Two of these rivets hold a cast steel block between the side plates of a hand press tool's head.

- Stack: plate 2.5 mm, block 14.8 mm, plate 2.5 mm, all hardened, with 3.1 mm holes right through.
- The second rivet stands 7.4 mm from the first.
- Load: up to 1.8 kN sideways on the block, acting between the rivets, 2.2 mm from the first one's axis. The press's main thrust takes another path.
- The nearest plate edge passes 3.9 mm from a rivet's axis, and its outer rim is rounded by 0.4 mm. The head must sit on the flat.
- The joint is permanent and is closed by hand at a bench press.
- 40,000 a year.

The rivet has to clamp 19.8 mm of hardened steel and close without cracking, so it is soft cold-heading steel, C10C, headed from wire. The shank is 3 mm, which drops into the 3.1 mm holes.

The load lies nearer the first rivet, which takes 5.2/7.4 of it, or 1.26 kN. Shared over two shear planes of 7.07 mm² each, that is 89 MPa, which soft steel carries.

The made head is 5.2 mm across and 1.1 mm high. Its edge stops 0.9 mm short of the plate's rounded rim. The other end is upset to 4.35 mm across and 1.2 mm high; that is enough to hold the stack together, as the load runs across the rivet and not along it.

CAD program (CadQuery, mm):

```python
"""Block rivet."""

import cadquery as cq

PLATE_T = 2.5
TONGUE = 14.8  # between the head plates
HEAD_T = TONGUE + 2 * PLATE_T
RIVET_D = 3
RIVET_HEAD = (5.2, 1.1)

pin = RIVET_D
grip = HEAD_T
head = RIVET_HEAD
round_ = 0.4

(d, h), r, tail = head, pin / 2, -grip - 0.4 * pin

rivet_head = cq.Workplane("XY").circle(d / 2).extrude(h).faces(">Z").edges().fillet(round_)
shank = cq.Workplane("XY").circle(r).extrude(-grip)
rivet_tail = (
    cq.Workplane("XY", origin=(0, 0, tail))
    .circle(1.45 * r)
    .extrude(-grip - tail)
    .faces("<Z")
    .edges()
    .fillet(0.3)
)

result = shank.union(rivet_head).union(rivet_tail)
```
